Inside a fan-cooled power unit, air tends to pass beside a heat sink's fins. This part sends it through them and keeps the tall sink from rocking on its narrow foot. The sink is live at mains voltage; the case is earthed.

Datum: x from the case's left side, z up from its underside, in mm. The part lies on the sink's rear end.

- Sink: spine x = 51.5 to 60.5, with M3 threads at x = 56, z = 48 and 72. Fins x = 35 to 79, z = 39.3 to 79.6.
- Case walls: inner faces x = 2.42 and 116.38. Film under the cover at z = 82.6.
- A choke crosses the plane up to z = 29, at x = 71 to 86.
- A transformer behind, x = 63 to 113 and up to z = 62, loses 25 W and needs some air.
- Sink and part slide in from the rear, 3 mm above their final place, past an M4 stud reaching x = 11.2 at z = 66. Cables run along both walls at z = 71, within 7 of them.
- Air up to 60 °C. The sink gets hotter: its thermostat opens at 110 °C. 50,000 a year.

It touches a live sink and nearly touches earthed walls, so it must insulate and not feed a fire: flame-retardant polycarbonate sheet, 2 mm thick. It stays stiff up to about 125 °C, so it stands the sink's 110 °C. A flat shape can be cut with a steel-rule die, which asks for 2 mm corners and webs of 3 mm or more.

Two windows, z = 39.5 to 79, open onto the fins on each side of the spine. The 10 mm web between them covers the spine and takes the two screws. A third window, 21 x 12.5 mm, blows on the transformer.

From z = 34 to 60 the sheet spreads into wings that end 0.5 mm from each wall, at x = 2.92 and 115.88. They close most of the way beside the fins, and they stop the sink after 0.5 mm of sway. A gap of 0.2 mm would be too small. From 20 to 60 °C the 113 mm wide sheet grows 0.24 mm more than the steel case, and a steel-rule die holds only about ±0.25 mm; together that is more than the 0.4 mm there would be, so the sheet could jam between the walls. The wings leave 1 mm in all, which is enough even if the whole sheet gets as hot as the sink's 110 °C in a case at 60 °C: 0.61 mm of growth and 0.25 mm from the die make 0.86 mm.

The lower edge at z = 34 clears the choke, but leaves 26 mm open above the board, whose top is at z = 7.6. That is about 3000 mm² before chokes and power devices take their share, against some 860 mm² between the fins. So much of the air still passes below, where it cools the chokes and not the fins. Whether the fins get enough is still open: the sink's temperature must be measured at full load in air of 60 °C. If it comes near 110 °C, the right wing must reach further down, beyond the choke's side at x = 86.

Above z = 60 the sheet narrows to x = 13 to 109. That lets it slide past the stud and leaves room for the cables. It ends at z = 82, just under the film.

The part in CadQuery (millimetres):

```python
"""Baffle, drawn flat: x is the case's x, y is the case's z, and the thickness runs along z, toward the sink."""

import cadquery as cq

BODY_W = 118.5
BODY_D = 265
THIN = 0.91
THICK = 1.21
LEFT, RIGHT = THICK, BODY_W - THIN  # outer faces of the base's walls
VENT_PITCH = 6.3
VENT_Z = 51
BRACE_AT, BRACE_L = (74, VENT_Z + 2 * VENT_PITCH), 15  # a brace on another heat sink, which doesn't affect this part
FILM_CORNER = 2
M3_CLEAR = 3.4
OUTPUT_SINK_L = 54
SINKS = {"primary": (56, 46, 96), "output": (BRACE_AT[0], BODY_D - THICK - BRACE_L - OUTPUT_SINK_L, OUTPUT_SINK_L)}
BAFFLE_T = 2
BAFFLE_SCREWS = [(SINKS["primary"][0], z) for z in (48, 72)]
BAFFLE_WINGS, BAFFLE_HEAD = ((LEFT + THICK + 0.5, RIGHT - THICK - 0.5), (34, 60)), ((13, 109), (60, 82))  # the wings have room to grow in heat
BAFFLE_WINDOWS = [((35.5, 51), (39.5, 79)), ((61, 78.5), (39.5, 79)), ((84, 105), (39.5, 52))]  # the last blows on the transformer


def middle(span):
    return sum(span) / 2


def size(span):
    return span[1] - span[0]


def plate(x, z):
    return cq.Workplane("XY").moveTo(middle(x), middle(z)).rect(size(x), size(z)).extrude(BAFFLE_T)


baffle = plate(*BAFFLE_WINGS).union(plate(*BAFFLE_HEAD)).edges("|Z").fillet(FILM_CORNER)
for x, z in BAFFLE_WINDOWS:
    baffle = baffle.cut(plate(x, z).edges("|Z").fillet(FILM_CORNER))
baffle = baffle.cut(cq.Workplane("XY").pushPoints(BAFFLE_SCREWS).circle(M3_CLEAR / 2).extrude(BAFFLE_T))

result = baffle
```
